To disengage a hand gearbox, its worm must step back from the wheel. The worm shaft's front end runs in the part you are to design, which a lever turns by 90° in the housing.

Distances along the shaft are from the spindle. The housing's 24 mm bore runs from 27 to 40 mm, its inner mouth coned out to 25.4 mm, with its axis 44.75 mm in front of the spindle and 18.00 mm below the joint. In mesh the worm's axis must lie at 41.08 and 18.98 mm. The teeth overlap by 4 mm and must come fully clear.

The shaft runs in a bush, 12 mm outside and 10 mm long, from 24 mm outward. A 20 mm thrust washer bears at 24 mm. The lever's leg, a 6.35 mm rod, comes in radially at 47 mm, 40° below horizontal, from the side away from the wheel, and swings up to disengage.

Worst loads are 3.5 kN on the bush, away from the wheel, and 8.5 kN outward on the washer. Grease must stay in. We build 2,000 gearboxes a year.

The two axes set the throw: 3.67 mm toward the wheel and 0.98 mm down, or 3.8 mm. A quarter turn draws the worm back 3.67 + 0.98 = 4.65 mm, so it clears the teeth by 0.65 mm. In mesh the 3.5 kN on the bush has a lever of only 1 mm and tries to turn the part with 3.5 Nm; across the full throw it would be 13 Nm.

It is turned from C45 bar, 23.92 mm in diameter, with the bush's hole bored off centre. A flange, 34 mm across and 3 mm thick, stays inside the housing. It backs the whole washer, which reaches 13.8 mm from the axis, and spreads the thrust: 8,500 / 400 mm² = 21 MPa on the housing.

The wall over the bush is 2.2 mm. The O-ring's groove starts just past that hole, as it would leave only 1 mm there.

The lever's leg sits in a hole 9 mm deep, and an M4 set screw from the end face clamps it.

The part in OpenSCAD (millimetres):

```openscad
// Front eccentric.

$fn = 96;
eps = 0.01;

PLAY = 0.04;
SEAL_CORD = 1.5;
THROW = 3.8;
OFF_CENTRE = 15;  // in mesh the eccentrics stand near dead centre; they carry the worm 0.65 clear of the teeth
OFFSET = THROW * [cos(OFF_CENTRE), -sin(OFF_CENTRE)];  // the worm's axis from the eccentric's, in x and y
THRUST_X = 27;
ECCENTRIC_D = 24;
ECCENTRIC_FLANGE = [34, 3];  // diameter, thickness
ECCENTRIC_END = 54;
LEVER_X = 47;
ECCENTRIC_GROOVE = 36;  // where the O-ring's groove starts
SHAFT_GLAND = 1.8;
SHAFT_BUSH = [12, 10];  // outer diameter, length
LEVER_D = 6.35;
LEVER_DROP = 40;
LEVER_END = 3;  // the floor of the leg's hole, from the axis
SCREW_D = 4;

r = ECCENTRIC_D / 2;
inner = THRUST_X - ECCENTRIC_FLANGE[1];


module groove(r, start, width, depth) {
    rotate_extrude()
        translate([r - depth, start])
            square([depth + 1, width]);
}

// For an O-ring in a bore of radius r: squeezed by a fifth.
module seal_groove(r, start, cord) {
    groove(r, start, 4 / 3 * cord, 0.8 * cord);
}

// The eccentric's holes. Its own y is upright, and its own x points to the wheel.
module eccentric_holes() {
    // bush
    translate([OFFSET[0], OFFSET[1], inner - eps])
        cylinder(d = SHAFT_BUSH[0], h = SHAFT_BUSH[1] + SHAFT_GLAND + eps);

    rotate([0, 0, 180 + LEVER_DROP]) {
        // leg
        translate([LEVER_END, 0, LEVER_X])
            rotate([0, 90, 0])
                cylinder(d = LEVER_D + 0.05, h = r - LEVER_END);

        // screw, down into the leg's hole
        translate([r - 3.3, 0, LEVER_X + 1])
            cylinder(d = SCREW_D, h = ECCENTRIC_END - LEVER_X - 1 + eps);
    }
}

module eccentric_profile() {
    body = r - PLAY;
    flange = ECCENTRIC_FLANGE[0] / 2;
    polygon([
        [0, ECCENTRIC_END],
        [body - 0.8, ECCENTRIC_END],
        [body, ECCENTRIC_END - 0.8],
        [body, THRUST_X],
        [flange, THRUST_X],
        [flange, inner],
        [0, inner]
    ]);
}


difference() {
    rotate_extrude() eccentric_profile();
    seal_groove(r, ECCENTRIC_GROOVE, SEAL_CORD);
    eccentric_holes();
}
```
